Under a drone's belly an opening gives access to the fuel filter and hoses. We need its cover, 40 a year.

- The cover is 125 mm long and wraps round the belly from side to side; the opening is 0.4 mm larger all round, with upper corners of 8.9 mm radius. Datum: the cover's front upper edge on the right, x aft, heights measured down from that edge.
- At that height the hull is about 205 mm wide, and its floor lies about 55 mm down, a little lower in front. The cover must lie flush. A frame behind the opening, 1.5 mm under the outer surface and 2 mm thick, reaches 14 mm inside the cover's edge and 12 mm outside it. It has M3 inserts at x 12 and x 113, 8 mm down, on both sides.
- Two M12 panel fittings sit on the right: the filler at x 35, 32 mm down, and the tank vent at x 78, 28 mm down. Each has a nut 18 mm across flats inside. The vent carries a 90 mm mast in the airstream, which puts about 1 N on it.
- Spilt petrol and fumes must escape from the bay. It runs from 46 mm ahead of the datum to 145 mm aft of it, and its floor falls forward all the way.
- Petrol, salt spray and engine warmth nearby.

The cover follows a double-curved belly and needs local thickening, so I print it in PA12, which stands petrol.

The wall is 1.4 mm, which keeps it flush over a frame 1.5 mm down. Four M3 screws sit in shallow round seats with 3.4 mm holes.

A fitting clamped on 1.4 mm would flex the skin each time the filler is pushed on. Round each 12 mm hole the wall therefore grows inward to 3 mm, over a pad of 21 mm that carries the whole 18 mm nut. The vent's mast loads its pad with only about 1 N x 45 mm.

Five slots, 44 mm long and 5 mm wide, run across the middle of the belly at a pitch of 14 mm. They air the bay and drain most spilt petrol. But the floor falls forward, so slots alone leave a puddle up to 1.5 mm deep on the cover ahead of the first one, which misses the need. A 5 mm drain hole in the middle at x 18, just behind the frame's edge, lowers it to about 0.1 mm.

Two more puddles can stay in the hull, where this cover can't drain them: one up to about 6.5 mm deep ahead of the frame, and one about 2 mm deep aft of it. I ask the hull's designer for four 5 mm holes, at x -42 and x 140, 15 mm to each side of the middle. Until the hull has them, these two puddles miss the need.

CAD program (FreeCAD, mm):

```python
"""Service cover. Its slots air the fuel bay, and drain it together with a hole ahead of them.

x runs aft from the drone's nose, y to the right from its middle, z up. The brief's datum lies at x 1100, z 232."""

import math
import FreeCAD as App
import Part
from FreeCAD import Vector

SKIN = 1.4
SIDES = (-1, 1)  # left, right
FUSELAGE = ((0, 0, 240, 240, 240, 2), (10, 24, 212, 274, 240, 2), (60, 55, 188, 315, 245, 2.1), (160, 84, 175, 355, 252, 2.3),
            (285, 103, 168, 385, 262, 2.4), (420, 113, 165, 397, 272, 2.5), (620, 118, 164, 401, 285, 2.6), (960, 118, 164, 401, 285, 2.6),
            (1110, 114, 172, 400, 290, 2.6), (1260, 104, 188, 396, 290, 2.5), (1385, 86, 205, 379, 290, 2.3), (1495, 52, 240, 340, 290, 2))
SERVICE_X, SERVICE_Z, LOUVRE = (1100, 1225), 232, (44, 5, 14)  # the fuel bay's cover, and its slots' length, width and pitch
SERVICE_DRAIN = (SERVICE_X[0] + 18, 5)  # x and size of the hole for what stays ahead of the slots, just behind the frame's edge
COVER_R = 8.5
SERVICE_SCREWS = tuple((x, SERVICE_Z - 8) for x in (SERVICE_X[0] + 12, SERVICE_X[1] - 12))
SPOT = 0.2
FITTINGS = {"filler": (1135, 200), "vent": (1178, 204)}  # x, z on the right side
FITTING_D = 12
FITTING_BOSS = 3


def peg(place, d, z0, z1):
    """A cylinder along the z of a place."""
    point, axis = place
    return Part.makeCylinder(d / 2, z1 - z0, point + axis * z0, axis)


def through(knots, values, u):
    """A smooth curve through the values that never overshoots them."""
    rates = [(b - a) / (q - p) for a, b, p, q in zip(values, values[1:], knots, knots[1:])]
    slopes = [rates[0], *(2 * p * q / (p + q) if p * q > 0 else 0 for p, q in zip(rates, rates[1:])), rates[-1]]
    k = min(max(sum(knot <= u for knot in knots) - 1, 0), len(rates) - 1)
    h = knots[k + 1] - knots[k]
    t = (u - knots[k]) / h
    return (1 + 2 * t) * (1 - t) ** 2 * values[k] + t * (1 - t) ** 2 * h * slopes[k] + t * t * (3 - 2 * t) * values[k + 1] + t * t * (t - 1) * h * slopes[k + 1]


def row_at(rows, x, wall=0.0):
    """Half width, bottom, top, widest line and fullness at x, one wall under the surface. A body that starts in a point has a round nose."""
    along = (lambda v: math.sqrt(max(v - rows[0][0], 0))) if rows[0][1] == 0 else (lambda v: v)
    knots, columns = [along(r[0]) for r in rows], list(zip(*rows))[1:]
    at = lambda v: [through(knots, c, along(v)) for c in columns]
    w, low, high, mid, n = at(x)
    if wall:
        ball = [(at(x + wall * math.sin(a)), wall * math.cos(a)) for a in map(math.radians, range(-87, 88, 3))]
        w, low, high = min(r[0] - c for r, c in ball), max(r[1] + c for r, c in ball), min(r[2] - c for r, c in ball)
    return w, low, high, mid, n


def spline(points, start, end):
    """A cubic spline through the points, one unit of parameter apart, with the given end derivatives."""
    factors, rests = [0.0], [start]
    for a, b in zip(points, points[2:]):
        f = 1 / (4 - factors[-1])
        rests.append(((b - a) * 3 - rests[-1]) * f)
        factors.append(f)
    slopes = [end]
    for f, r in zip(reversed(factors), reversed(rests)):
        slopes.append(r - slopes[-1] * f)
    slopes = slopes[::-1]
    last = len(points) - 1
    inner = [points[k] * 2 - points[k + 1] + (slopes[k] * 2 + slopes[k + 1]) * (1 / 3) for k in range(1, last)]
    poles = [points[0], points[0] + start * (1 / 3), *inner, points[-1] - end * (1 / 3), points[-1]]
    curve = Part.BSplineCurve()
    curve.buildFromPolesMultsKnots(poles, [4] + [1] * (last - 1) + [4], [float(k) for k in range(last + 1)], False, 3)
    return curve.toShape()


def arch(x, w, mid, high, n, count=12):
    """Half of a section, from side to side over its crown."""
    fine = [Vector(x, w * math.copysign(abs(math.cos(t)) ** (2 / n), math.cos(t)), mid + high * round(math.sin(t), 12) ** (2 / n)) for t in (k * math.pi / 180 for k in range(181))]
    run = [0.0]
    for a, b in zip(fine, fine[1:]):
        run.append(run[-1] + (b - a).Length)
    points = [fine[0]]
    for k in range(1, count):
        s = run[-1] * k / count
        i = sum(r <= s for r in run) - 1
        points.append(fine[i] + (fine[i + 1] - fine[i]) * ((s - run[i]) / (run[i + 1] - run[i])))
    points.append(fine[-1])
    start, end = [Vector(0, 0, math.copysign(run[-1] / count, way * high)) for way in (1, -1)]
    return spline(points, start, end)


def steps(x0, x1, count, nose=0.0):
    """Stations from x0 to x1, which crowd together over the share of them that lies in a nose."""
    grade = lambda u: (u * u / (2 * nose) if u < nose else u - nose / 2) / (1 - nose / 2)
    return [x0 + (x1 - x0) * grade(k / (count - 1)) for k in range(count)]


def hull(rows, stations, wall=0.0):
    """A smooth body, or the room in it."""
    sections = []
    for x in stations:
        w, low, high, mid, n = row_at(rows, x, wall)
        sections.append(Part.Wire([arch(x, w, mid, high - mid, n), arch(x, w, mid, low - mid, n)]))
    return Part.makeLoft(sections, True, False, False, 8)


def fuselage(wall=0.0):
    stations = steps(0.15, FUSELAGE[-1][0] + 3, 32, nose=0.3)
    return hull(FUSELAGE, stations[2:] if wall else stations, wall)


def skin_spot(body, x, z, side=1):
    """A place on the fuselage's surface, with z outward."""
    inside = Part.makeLine(Vector(x, 0, z), Vector(x, 200, z)).common(body)
    point = max((v.Point for v in inside.Vertexes), key=lambda p: p.y)
    face = min(body.Faces, key=lambda f: f.distToShape(Part.Vertex(point))[0])
    normal = face.normalAt(*face.Surface.parameter(point))
    normal = normal * math.copysign(1, normal.y)
    return Vector(point.x, side * point.y, point.z), Vector(normal.x, side * normal.y, normal.z)


def service_outline():
    """The cover's outline in the plane of symmetry, with its upper corners rounded, drawn out across the fuselage."""
    x0, x1 = SERVICE_X
    block = Part.makeBox(x1 - x0, 400, SERVICE_Z - 120, Vector(x0, -200, 120))
    corners = [e for e in block.Edges if e.Length > 399 and e.CenterOfMass.z > SERVICE_Z - 1]
    return block.makeFillet(COVER_R, corners)


def louvres(x, size, count, z0, z1):
    """A row of slots across a cover, about x."""
    length, width, pitch = size
    r, h = width / 2, (length - width) / 2
    slots = []
    for k in range(count):
        c = x + (k - (count - 1) / 2) * pitch
        a, b = Vector(c + r, -h, z0), Vector(c + r, h, z0)
        d, e = Vector(c - r, h, z0), Vector(c - r, -h, z0)
        outline = Part.Wire([
            Part.LineSegment(a, b).toShape(),
            Part.Arc(b, Vector(c, h + r, z0), d).toShape(),
            Part.LineSegment(d, e).toShape(),
            Part.Arc(e, Vector(c, -h - r, z0), a).toShape(),
        ])
        slots.append(Part.Face(outline).extrude(Vector(0, 0, z1 - z0)))
    return slots


body = fuselage()
lid = body.common(service_outline()).cut(fuselage(SKIN))

screws = [skin_spot(body, x, z, s) for x, z in SERVICE_SCREWS for s in SIDES]
for p in screws:
    lid = lid.cut(peg(p, 6.2, -SPOT, 3))
    lid = lid.cut(peg(p, 3.4, -3, 1))

for slot in louvres(sum(SERVICE_X) / 2, LOUVRE, 5, 150, SERVICE_Z):
    lid = lid.cut(slot)
lid = lid.cut(peg((Vector(SERVICE_DRAIN[0], 0, 0), Vector(0, 0, 1)), SERVICE_DRAIN[1], 150, SERVICE_Z))

fittings = [skin_spot(body, *FITTINGS[name]) for name in ("filler", "vent")]
for p in fittings:
    lid = lid.fuse(peg(p, 21, -FITTING_BOSS, -1))
lid = lid.removeSplitter()
for p in fittings:
    lid = lid.cut(peg(p, FITTING_D, -5, 5))

result = lid
Part.show(result)
```
